At the front of a round, stepped pedestal a sloping panel closes the space between floor plate and deck, and should look like an equipment hatch with frames, slots and latches, though nothing opens. Measured from the pedestal's axis and the floor plate's top, the plate is 5 mm thick, its edge has a radius of 195, and it hangs 4 mm clear of the table; the deck's rim has a radius of 167 and lies 33 to 40 mm up. Side covers begin 95.4 mm left and right of the centre plane. The plate has two 3.4 mm holes at radius 179, 25° to each side of the front. Stay within 250 mm of the axis. Visitors may lean a hand on it indoors. Fifty are needed yearly.

This is a visible shell with much shallow relief and little load, so I print it from PA12 powder, relief included, and paint it.

The face slopes from radius 210 at the plate to 180 at 47 mm up, with a wall of a little over 3 mm. It ends above the deck's rim and 1 mm in front of it, which hides the joint. Cheeks of 3 mm close both sides, 0.4 mm from the side covers, and stand on the plate. The skirt drops 6 mm below the plate's top to cover its edge.

Two bosses take M3 inserts from below. A 4 mm rib ties each to the sloping wall and leads a hand's push into the screws. Both ribs stand near the cheeks; the 160 mm of wall between them has only its curve, top edge and skirt to stiffen it, and gives a little when pushed. Each rib's upper tip ends at radius 193, 0.4 mm behind the floor of the outer frame's groove; 1 mm farther out it would fill nearly half the groove's depth for about 3 mm. The two slots are about 5 mm deep, more than the wall, so each gets its own floor behind and stays blind. Frames and labels are cut just over 1 mm deep.

The model, in CadQuery:

```python
"""Front panel. z = 0 is the table, 9 mm below the floor plate's top; the front lies toward -y."""

import math
import cadquery as cq

WALL = 3
FOOT_H = 4
FLOOR_R, FLOOR_T = 195, 5
FLOOR = FOOT_H + FLOOR_T  # top of the floor plate
SKIRT_Z = 3
DECK_R = 167
FRONT_HALF = 95
PANEL_TOP = [(210, 9), (180, 56), (DECK_R + 1, 56)]
PANEL_LINES = [[(-81, 52), (-81, 24), (-74, 19), (74, 19), (81, 24), (81, 52)], [(-21, 48), (-21, 28), (21, 28), (21, 48)],
               [(-41, 52), (-41, 46), (-30, 40), (-30, 26), (-26, 23), (26, 23), (30, 26), (30, 40), (41, 46), (41, 52)]]  # x, z of the engraved frames
PANEL_SLOT, PANEL_LABEL, PANEL_LATCH, PANEL_GRIP = (57, 29, 19, 6), (50, 13.5, 44, 6), (13, 13, 11, 8), (0, 33, 32, 3.5)  # x, z, width, height
PANEL_DIMPLE = (49, 47)
DIMPLE_D = 3


def polar(r, angle):
    return (r * math.sin(math.radians(angle)), -r * math.cos(math.radians(angle)))


FRONT_SCREWS = [(179, a) for a in (-25, 25)]
SIDES = (1, -1)  # left (+x) and right, looking from the axis to the front


def front():
    """A workplane for outlines in x and z, drawn toward the front."""
    return cq.Workplane("XZ", origin=(0, -100, 0))


def turned(points):
    """A profile of (radius, z) revolved about z."""
    return cq.Workplane("YZ").polyline(points).close().revolve(360, (0, 0), (0, 1))


def both(points):
    """Points (x, ...) on the left and on the right."""
    return [(side * p[0], *p[1:]) for side in SIDES for p in points]


def panel_body(half):
    """A sloping panel of the base with its two cheeks."""
    (foot, low), (brow, top), (inner, _) = PANEL_TOP

    def block(width):
        return cq.Workplane("XY").box(width, 250, 100, centered=(True, False, False)).translate((0, -250, 0))

    solid = turned(
        [(foot, SKIRT_Z), *PANEL_TOP, (inner, FLOOR), (FLOOR_R + 1, FLOOR), (FLOOR_R + 1, SKIRT_Z)]
    ).intersect(block(2 * half))
    room = turned(
        [(foot - 4, 0), (foot - 4, low), (brow - 2, top - WALL), (inner - 5, top - WALL), (inner - 5, 0)]
    ).intersect(block(2 * (half - WALL)))
    return solid.cut(room)


def skin(out, depth):
    (foot, low), (brow, top) = PANEL_TOP[:2]
    return turned([(foot + out, low), (brow + out, top), (brow - depth, top), (foot - depth, low)])


def patch(x, z, w, h):
    return front().center(x, z).rect(w, h).extrude(150).edges("|Y").fillet(1.5)


panel = panel_body(FRONT_HALF)

for line in PANEL_LINES:
    frame = (
        cq.Sketch()
        .polygon([*line, line[0]])
        .vertices()
        .fillet(2.5)
        .reset()
        .wires()
        .offset(-1.3, mode="s")
        .reset()
    )
    panel = panel.cut(front().placeSketch(frame).extrude(150).intersect(skin(2, 1.3)))

for x, z, w, h in both([PANEL_SLOT]):
    panel = panel.union(patch(x, z, w + 4, h + 4).intersect(skin(-2, 8)))
for p in both([PANEL_LABEL]) + [PANEL_GRIP]:
    panel = panel.cut(patch(*p).intersect(skin(2, 1.2)))
for p in both([PANEL_SLOT]):
    panel = panel.cut(patch(*p).intersect(skin(2, 6)))
for p in both([PANEL_LATCH]):
    panel = panel.union(patch(*p).intersect(skin(3, 1)))
for x, z in both([PANEL_DIMPLE]):
    panel = panel.cut(front().center(x, z).circle(DIMPLE_D / 2).extrude(150).intersect(skin(2, 1.5)))

# Bosses for the screws, each with a rib whose tip stays behind the floor of the outer frame's groove.
for r, a in FRONT_SCREWS:
    rib = (
        cq.Workplane("YZ")
        .polyline([(-r, FLOOR), (-PANEL_TOP[0][0] + 2.5, FLOOR), (-r - 14, FLOOR + 24), (-r, FLOOR + 11)])
        .close()
        .extrude(2, both=True)
        .rotate((0, 0, 0), (0, 0, 1), a)
    )
    panel = panel.union(rib)

# Each boss has the hole for an M3 insert.
screws = cq.Workplane("XY", origin=(0, 0, FLOOR)).pushPoints([polar(*p) for p in FRONT_SCREWS])
panel = panel.union(screws.circle(10 / 2).extrude(12))
panel = panel.cut(
    cq.Workplane("XY", origin=(0, 0, FLOOR))
    .pushPoints([polar(*p) for p in FRONT_SCREWS])
    .circle(4 / 2)
    .extrude(7)
)

result = panel
```
